This block joins two suction stems to a robot's tool plate. The plate is 68 mm across, with a 16 mm centring hole, 3 mm deep, four M5 threads at 27 mm to either side and 9 mm up and down, and a 5 mm dowel 26 mm below the centre, which stands out by 6 mm. Both stems are 44 mm thick, have two M5 threads 22 mm apart, and stand square to the tool axis 68 mm ahead of the plate: one points down and starts 44 mm from the axis, the other points left and starts 22 mm from it. Two hose holders, each with M4 screws 30 mm apart, go on the right side, and a distance sensor that looks left, with two M4 screws 16 mm apart and 9 mm above the axis, on the front. The wrist can bring 57 N m, and every gram comes off the parcel's weight. Output is 400 a year.

The block needs a round foot, flat seats and little weight. It is turned from 6061-T6 bar and then gets four flats on the mill, which is cheaper at 400 a year than a casting with a pattern and the same machining.

The foot is 68 mm across and 8 mm thick, with a pilot for the centring hole. From there the body flares to 100 mm, to give the lower stem its seat 44 mm out. The side flats stand 22 mm from the axis: one is the left stem's seat, and both leave the foot screws, 27 mm out, open to a straight key.

Each stem is held by two M5 × 50 screws from the opposite side, sunk so that 39 mm of metal stays under the heads. One pair lies across the tool axis and the other along it, so they pass each other with 3.5 mm of metal between the holes.

The model, in build123d:

```python
"""Gripper hub. The tool axis is z, and the plate's face, on which the foot sits, lies at z = 12. The left stem is at +x, the lower one at -y."""

import math
from typing import NamedTuple
from build123d import *

SHOULDER_X, SHOULDER_Z = 150, 450
LINK_LENGTH = 610
FOREARM_Z, FOREARM_LENGTH = 20, 660
FLANGE_X = 80
POSE = {"A1": -35, "A2": -102, "A3": 153, "A4": -10, "A5": -53, "A6": 6}
RIM_EDGE = 1                      # usual chamfer round a milled face
PLAY = 0.04
PITCH = {3: 0.5, 4: 0.7, 5: 0.8, 6: 1, 8: 1.25, 10: 1.5, 16: 2}
CLEAR = {3: 3.4, 4: 4.5, 5: 5.5, 6: 6.6, 8: 9, 10: 11, 16: 18}
POINT = 140                       # drill point angle


def polar(r, angle):
    return r * math.cos(math.radians(angle)), r * math.sin(math.radians(angle))


def grid(w, h):
    return [(x, y) for x in sorted({-w / 2, w / 2}) for y in sorted({-h / 2, h / 2})]


DOWEL_D = 5
DOWEL_DEPTH = 6.5
PEDESTAL_H = 130
PIN_GRIP = 0.02
HOSE_FEET = grid(30, 0)
ADAPTER_D, ADAPTER_T, HUB_SCREWS = 68, 12, grid(54, 18)
HUB_DOWEL = [(0, -26)]
HUB_FOOT, HUB_HEAD, HUB_FLARE = 8, 100, 56      # the hub widens from its foot to the stems
HUB_FLAT, HUB_TOP, HUB_UNDER = 22, 38, 44
HUB_HOSES = ((23, 0), (-23, -25))      # height and slope of the two holders on its side
STEM_X, STEM_SCREWS, SIDE_SCREWS = 80, grid(0, 22), grid(22, 0)
SENSOR_SCREWS = [(-12, 9), (4, 9)]
HUB_SENSOR_Y = 12


def top(z, x=0, y=0):
    return Plane((x, y, z), (1, 0, 0), (0, 0, 1))


def under(z, x=0, y=0):
    return Plane((x, y, z), (1, 0, 0), (0, 0, -1))


def radial(r, angle, z):
    """Tangent to an upright drum; its y points up."""
    return Plane((*polar(r, angle), z), (*polar(1, angle + 90), 0), (*polar(1, angle), 0))


def within(outer, inner):
    """A face of a piece, where that piece is fitted."""
    return Plane(outer.location * inner.location)


def clocked(on, degrees):
    return Plane(on.location * Rot(0, 0, degrees))


MIDDLE = [(0, 0)]


class Facing(NamedTuple):
    """All that stands above a face is milled off, over w by h."""
    name: str
    on: Plane
    w: float
    h: float
    above: float = 8


class Pocket(NamedTuple):
    """A milled pocket with round corners. cored: the width that is open already, down to the stock on its floor; lead: the chamfer of a seat;
    only: "rough" or "bore", where two set-ups share the work."""
    name: str
    on: Plane
    w: float
    h: float
    r: float
    depth: float
    at: list = MIDDLE
    above: float = 0
    cored: float = 0
    lead: float = 0
    floor: float = 0
    only: str = ""


class Drilled(NamedTuple):
    """Holes of one kind: drill, flat (a spot face or counterbore), tap or ream."""
    name: str
    on: Plane
    at: list
    d: float
    depth: float
    kind: str = "drill"
    through: bool = False
    above: float = 0
    fine: float = 0

    @property
    def pitch(self):
        return self.fine or PITCH[self.d]

    @property
    def drill_d(self):
        return round(self.d - self.pitch + 0.01, 1) if self.kind == "tap" else round(self.d - (0.2 if self.d < 13 else 0.5), 1) if self.kind == "ream" else self.d

    @property
    def drill_depth(self):
        return self.depth + (0 if self.through else 2.5 * self.pitch if self.kind == "tap" else self.kind == "ream")


class Rim(NamedTuple):
    """A chamfer round a milled face, whose outline is a rectangle with round corners or a circle; arc: from and to which angle of the circle."""
    name: str
    on: Plane
    w: float
    h: float
    r: float
    arc: tuple = ()
    size: float = RIM_EDGE

    def path(self, clear=0):
        if self.arc:
            return Wire([Edge.make_circle(self.r + clear, self.on, *self.arc)])
        return oblong(self.on, self.w + 2 * clear, self.h + 2 * clear, self.r + clear).wire()


def tapped(name, on, at, size, depth, **more):
    return Drilled(name, on, at, size, depth, "tap", **more)


def cleared(name, on, at, size, depth, **more):
    return Drilled(name, on, at, CLEAR[size], depth, through=True, **more)


def dowel_holes(on, at, pressed=False, depth=DOWEL_DEPTH, **more):
    return Drilled("dowel holes", on, at, DOWEL_D + (-PIN_GRIP if pressed else PIN_GRIP), depth, "ream", **more)


def outline(points, on=Plane.XY, radii=()):
    """A sketch through points; radii rounds the corners, by their number."""
    with BuildSketch(on) as sketch:
        with BuildLine():
            Polyline(*points, close=True)
        make_face()
        for k, r in dict(radii).items():
            fillet(sketch.vertices().sort_by_distance((*points[k], 0))[0], r)
    return sketch.sketch


def oblong(on, w, h, r=0, at=MIDDLE):
    """A sketch of rectangles, slots or circles."""
    with BuildSketch(on) as sketch:
        with Locations(*at):
            if w == h == 2 * r:
                Circle(r)
            elif min(w, h) == 2 * r:
                SlotOverall(max(w, h), 2 * r, rotation=90 * (h > w))
            elif r:
                RectangleRounded(w, h, r)
            else:
                Rectangle(w, h)
    return sketch.sketch


def prism(on, w, h, r, start, end, at=MIDDLE, mode=Mode.ADD):
    extrude(oblong(on.offset(start), w, h, r, at), end - start, dir=on.z_dir, mode=mode)


def spun(points, on=Plane.XY, radii=()):
    """A solid turned from (radius, height) points about the face's normal."""
    with BuildPart() as part:
        revolve(outline(points, Plane(on.origin, on.x_dir, -on.y_dir), radii), Axis(on.origin, on.z_dir))
    return part.part


def machine(features):
    """Takes milled and drilled features off the piece that is being built."""
    for f in features:
        if isinstance(f, Facing):
            prism(f.on, f.w, f.h, 0, 0, f.above, mode=Mode.SUBTRACT)
            continue
        if isinstance(f, Rim):
            path = f.path()
            outward = (path % 0).cross(f.on.z_dir)
            across = Plane(path @ 0, outward, outward.cross(f.on.z_dir))
            sweep(outline([(-f.size - 0.5, 0.5), (0.5, -f.size - 0.5), (0.5, 0.5)], across), path, mode=Mode.SUBTRACT)
            for stop in f.path(0.4).vertices() if f.arc else ():
                add(spun([(0, -f.size - 0.38), (f.size + 0.88, 0.5), (0, 0.5)], f.on.shift_origin(stop)), mode=Mode.SUBTRACT)
            continue
        if isinstance(f, Pocket) and not f.lead:
            prism(f.on, f.w, f.h, f.r, -f.depth, f.above, f.at, Mode.SUBTRACT)
            continue
        if isinstance(f, Pocket):
            wall = [(f.r + f.lead, f.above), (f.r + f.lead, 0), (f.r, -f.lead), (f.r, -f.depth), (0, -f.depth)]
        else:
            tip = 0 if f.through or f.kind == "flat" else f.drill_d / 2 / math.tan(math.radians(POINT / 2))
            wall = [(f.d / 2, f.above), (f.d / 2, -f.depth)]
            wall += [] if f.through else [(f.drill_d / 2, -f.depth), (f.drill_d / 2, -f.drill_depth)]
            wall += [(0, -f.drill_depth - tip)]
        cutter = spun(list(dict.fromkeys([(0, f.above), *wall])))
        add([f.on.location * Pos(*p) * cutter for p in f.at], mode=Mode.SUBTRACT)


class Turned(NamedTuple):
    """A turned shape along z from start: steps of (diameter, up to z) outside and inside, with chamfered edges; point: a larger chamfer at its start;
    flare: the length of a cone that leads up to the last outer step."""
    start: float
    outside: list
    inside: list = ()
    edge: float = 0.5
    point: float = 0
    flare: float = 0

    def contour(self, inner=False):
        steps, way, points, z = self.inside if inner else self.outside, -1 if inner else 1, [], self.start
        for k, (d, to) in enumerate(steps):
            drop = [way * (d - steps[j][0]) / 2 if 0 <= j < len(steps) else 9 for j in (k - 1, k + 1)]
            a, b = [min(self.edge, v / 2) if v > 0 and d else 0 for v in drop]
            a = a if k or inner else max(a, self.point)
            rise, run = (drop[0], self.flare) if self.flare and not inner and k == len(steps) - 1 else (a, a)
            points += [(d / 2 - way * rise, z), (d / 2, z + run), (d / 2, to - b), (d / 2 - way * b, to)]
            z = to
        return list(dict.fromkeys(points)) or [(0, self.start), (0, self.outside[-1][1])]

    def section(self):
        return outline(self.contour() + self.contour(True)[::-1], Plane.XZ)


OUTPUT_PILOT = 16
HUB_END, HUB_SHOULDER, HUB_GRIP = STEM_X + HUB_FLAT, ADAPTER_T + HUB_FOOT, 39
HUB = Turned(ADAPTER_T - 2.5, [(OUTPUT_PILOT - PLAY, ADAPTER_T), (ADAPTER_D, HUB_SHOULDER), (HUB_HEAD, HUB_END)], flare=HUB_FLARE - HUB_SHOULDER)
HUB_FACES = [clocked(radial(r, a, STEM_X), 90) for r, a in ((HUB_TOP, 90), (HUB_FLAT, 180), (HUB_UNDER, 270), (HUB_FLAT, 0))]
HUB_HOLDERS, HUB_SENSOR = [clocked(within(HUB_FACES[1], top(0, 0, y)), slope) for y, slope in HUB_HOSES], top(HUB_END, HUB_SENSOR_Y)


def hub_flat(on, start):
    reach = HUB_END + 2 - start
    return Facing("flat", clocked(within(on, top(0, start + reach / 2 - STEM_X)), 90), HUB_HEAD, reach, HUB_HEAD / 2 + 1 - math.hypot(on.origin.X, on.origin.Y))


HUB_CUTS = [*[hub_flat(on, start) for on, start in zip(HUB_FACES, (HUB_SHOULDER, HUB_SHOULDER, HUB_FLARE + 1, HUB_SHOULDER))],
            *[cut for back, seat, at in zip(HUB_FACES, HUB_FACES[2:], (STEM_SCREWS, SIDE_SCREWS)) for cut in (
                Drilled("counterbores", back, at, 9.5, (back.origin - seat.origin).length - HUB_GRIP, "flat"), cleared("stem screws", seat, at, 5, HUB_GRIP))],
            *[tapped("holder screws", on, HOSE_FEET, 4, 9) for on in HUB_HOLDERS],
            tapped("sensor screws", HUB_SENSOR, SENSOR_SCREWS, 4, 10)]
HUB_FOOT_CUTS = [cleared("hub screws", under(ADAPTER_T), HUB_SCREWS, 5, HUB_FOOT), dowel_holes(under(ADAPTER_T), [(x, -y) for x, y in HUB_DOWEL])]
FRAME = {"base": Pos(0, 0, PEDESTAL_H)}
FRAME["column"] = FRAME["base"] * Rot(0, 0, POSE["A1"])
FRAME["link arm"] = FRAME["column"] * Pos(SHOULDER_X, 0, SHOULDER_Z) * Rot(0, POSE["A2"], 0)
FRAME["arm"] = FRAME["link arm"] * Pos(LINK_LENGTH, 0, 0) * Rot(0, POSE["A3"], 0)
FRAME["wrist"] = FRAME["arm"] * Pos(FOREARM_LENGTH, 0, FOREARM_Z) * Rot(POSE["A4"], 0, 0)
FRAME["swing"] = FRAME["wrist"] * Rot(0, POSE["A5"], 0)
FRAME["tool"] = FRAME["swing"] * Pos(FLANGE_X, 0, 0) * Rot(POSE["A6"], 0, 0)
FRAME |= {rotor: FRAME[link] for rotor, link in {
    "A1 input": "column", "A1 rotor": "column", "A2 rotor": "column", "A3 rotor": "arm", "A4 rotor": "arm",
    "A5 input": "wrist", "A5 rotor": "wrist", "A6 input": "swing", "A6 cross shaft": "swing", "A6 rotor": "wrist",
    "A1 feeler": "column", "A2 feeler": "column", "A3 feeler": "arm"}.items()}


def way(link, *v):
    return [round(v, 6) for v in (FRAME[link] * Pos(*v)).position - FRAME[link].position]


shape = HUB
features = HUB_CUTS + HUB_FOOT_CUTS

with BuildPart() as part:
    revolve(shape.section(), Axis.Z)
    machine(features)

result = part.part
```
